- Two of these carry the centre knife of a counter balance, one in each cheek of a brass head. The scale's sensitivity depends on low friction here.
- Datum: the knife's edge line.
- Seat: a reamed through bore, 10 mm across, in a cheek 7 mm thick. Its axis is 2.5 mm above the datum.
- Knife: hardened steel at 60 HRC, with a 60° edge pointing down. It rocks 6° each way and must be kept centred sideways.
- A flat cover lies on the cheek's outer face; the beam moves past the inner one. Nothing may stand out of either face.
- Load: 14 N on each bearing.
- Dusty indoor air, about 200 weighings a day.
- 4,000 a year.

A hard knife needs an equally hard seat, so the bearing is tool steel O1, hardened to 61 HRC. It is turned and notched soft, then ground outside and in the V.

It is a round plug, 10.03 mm across, pressed into the 10 mm bore. At 6.8 mm long it can sit 0.1 mm below both faces of the cheek.

The V centres the knife. It opens at 100°, which leaves 20° on each side of the 60° edge. With the beam tilted by 6° there are still 14° free, so the flanks never touch. The bottom of the V lies on the datum, with 2.5 mm of steel under it.

The edge bears along nearly the whole plug: 14 N over about 6.7 mm is 2.1 N/mm.

CAD program (OpenSCAD, mm):

```openscad
// Bearing. A plug with a V along its whole length

$fn = 96;

SEAT_PRESS = 0.03;
SEAT_D = 10;
SEAT_Z = 2.5;
BEARING_L = 6.8;
VEE = 100;

// A step downward in a side view, leaning outward by the angle.
function down(length, angle) = length * [sin(angle), -cos(angle)];

module vee() {
    polygon([[0, 0], -down(2 * SEAT_D, -VEE / 2), -down(2 * SEAT_D, VEE / 2)]);
}

module bearing() {
    rotate([90, 0, 0])
        linear_extrude(height = BEARING_L, center = true)
            difference() {
                translate([0, SEAT_Z])
                    circle(d = SEAT_D + SEAT_PRESS);
                vee();
            }
}

bearing();
```
